On the front of a drive carrier, this part encloses a sliding release button and holds it against the pull of the handle.

Datum: middle of the bezel's lower rear edge; y forward, z up (mm).

- Bezel: face at y = 10.1, 1.2 thick, with a window x = 15.3 to 18.2, z = 4.15 to 6.15. From x = 25.4 the front slopes back to y = 3 at x = 29 and stays there further right. From it a block, z = 1.1 to 6.9, stands out and ends at x = 38.75, y = 7.4, with an M2 thread in its right side at y = 5.4, z = 4.
- Button: slides 1.7 toward +x; its bar is at z = 1.35 to 3.9, y = 10.3 to 13.8. The knob, x = 31 to 35.4 at rest and z = 1.35 to 6.65, reaches out forward. The housing stops it both ways.
- Button spring: 2.6 across, along x at y = 9.1, z = 2.6, from x = 31 to 38.7.
- Two light pipes, 2 across with 1.4 mm noses, at x = 20 and 23.6, z = 5.1, are kept in and show in front.
- Hook pull: 50 N forward at x = 14.3.
- Bay wall at x = 40.8; height 8.
- 200,000 a year.

The pull comes at the inner end, where there is no room for a screw. A claw takes it: it enters the bezel's window, slides 1 mm sideways and sits behind the face. Its neck is 1.6 × 1.7 mm. With 50 N on the barb, tension and bending add up to about 110 MPa, which zinc bears and most plastics would not.

One M2 screw through the outer side wall then stops the claw from sliding back.

The shell is die-cast zinc, drafted from the rear, and one side core forms the screw's hole. Its front and side walls are 1.1 mm thick; the draft thins its floor and roof from 1.0 mm at the front to 0.8 mm at the rear. The front opening runs from x = 31 to 37.1, so its two edges stop the knob after 1.7 mm. Inside, one rib holds the button down and another keeps the spring's end in place.

Two 1.7 mm holes in the front wall pass the noses of the light pipes but not their bodies. The front edges slope back by 15° above and below.

The model, in FreeCAD:

```python
"""Latch housing. A screw holds its outer end. Its inner end takes the pull of the hook, by a claw that is slid behind the bezel's face."""

import math

import FreeCAD as App
import Part
from FreeCAD import Vector

m2_clear = 2.2
short_sink = 3.2
lamp_xs, lamp_z, lamp_hole = (20, 23.6), 5.1, 1.7
bezel_h = 8
die_draft = 0.5
core_draft = 1.5
face_y = 10.1
step_y = 3
plug_y = 7.4
claw_zs = (4.3, 6)
window_z = 1.15
housing_y, brow_y, brow_angle = 15.1, 13.9, 15
housing_wall, slide_play, stroke = 1.1, 0.2, 1.7
housing_plan = [(15.4, face_y), (25.6, face_y), (29.2, step_y), (39.9, step_y), (39.8, 12), (37.6, housing_y), (17.4, housing_y)]
housing_room = [(16.1, 9), (25, 2), (38.8, 2), (38.7, 11.7), (37.1, housing_y - housing_wall), (18.1, housing_y - housing_wall)]
claw_plan = [(15.4, face_y), (15.4, 8.8), (14.5, 8.8), (14.5, 7.6), (17, 7.6), (17, face_y), (17.6, 13), (16.9, 13)]
fixing_at = (39.9, 5.4, bezel_h / 2)  # the housing's screw
guide_xs, keeper_xs, keeper_y, slider_zs = (28.9, 30.3), (37.6, 38.85), 13.3, (1.35, 3.9)
knob_xs = (31, 35.4)
slider_plan = [(13.8, 12.3), (13.8, 11.9), (15.9, 11.9), (15.9, 10.3), (29.4, 10.3), (29.4, 7.6), (knob_xs[0], 7.6), (knob_xs[0], 10.7),
               (knob_xs[1], 10.7), (knob_xs[1], 13.8), (15.3, 13.8)]


def inside(z):
    """Two heights, this far from the bezel's underside and top."""
    return z, bezel_h - z


def prism(points, along):
    """A closed outline, extruded."""
    return Part.Face(Part.makePolygon(points + points[:1])).extrude(along)


def layer(zs, widest_y=0, angle=0):
    """All the room between two heights, which close in toward the front by a draft angle."""
    back, front = 0, 20
    rise_back, rise_front = [(y - widest_y) * math.tan(math.radians(angle)) for y in (back, front)]
    points = [Vector(0, back, zs[0] + rise_back), Vector(0, front, zs[0] + rise_front),
              Vector(0, front, zs[1] - rise_front), Vector(0, back, zs[1] - rise_back)]
    return prism(points, Vector(50, 0, 0))


def slab(outline, zs, widest_y=0, angle=0):
    """An outline between two heights, which close in toward the front by a draft angle."""
    points = [Vector(x, y, -2 * bezel_h) for x, y in outline]
    return prism(points, Vector(0, 0, 4 * bezel_h)).common(layer(zs, widest_y, angle))


def block(xs, ys, zs, taper=0):
    """A block that narrows from the first y to the second."""
    inset = abs(ys[1] - ys[0]) * math.tan(math.radians(taper))
    (y1, in1), (y2, in2) = sorted([(ys[0], 0), (ys[1], inset)])
    return Part.makeWedge(xs[0] + in1, y1, zs[0] + in1, zs[0] + in2, xs[0] + in2,
                          xs[1] - in1, y2, zs[1] - in1, zs[1] - in2, xs[1] - in2)


roof_z, wall_y = slider_zs[1] + slide_play, housing_y - housing_wall
housing = (
    slab(housing_plan, inside(0), 0, die_draft)
    .common(layer(inside(0), brow_y, brow_angle))
    .cut(slab(housing_room, inside(window_z), wall_y, core_draft))
    .cut(block((slider_plan[0][0], lamp_xs[0]), (face_y, wall_y), (window_z, roof_z), die_draft))
    .cut(block((knob_xs[0], knob_xs[1] + stroke), (wall_y, housing_y), inside(window_z)))
    .fuse(block(guide_xs, (wall_y, plug_y + slide_play), (roof_z, bezel_h - housing_wall / 2), die_draft))  # holds the button down
    .fuse(block(keeper_xs, (keeper_y, plug_y + slide_play), (roof_z, roof_z + 1.2), die_draft))  # keeps the spring's end
    .fuse(slab(claw_plan, claw_zs))
    .removeSplitter()
)

screw_at, inward = Vector(*fixing_at), Vector(-1, 0, 0)
housing = housing.cut(Part.makeCylinder(m2_clear / 2, 2 * housing_wall, screw_at, inward))
housing = housing.cut(Part.makeCone(short_sink / 2, 0, short_sink / 2, screw_at, inward))

for x in lamp_xs:
    housing = housing.cut(Part.makeCylinder(lamp_hole / 2, housing_wall, Vector(x, wall_y, lamp_z), Vector(0, 1, 0)))

result = housing.removeSplitter()
Part.show(result)
```
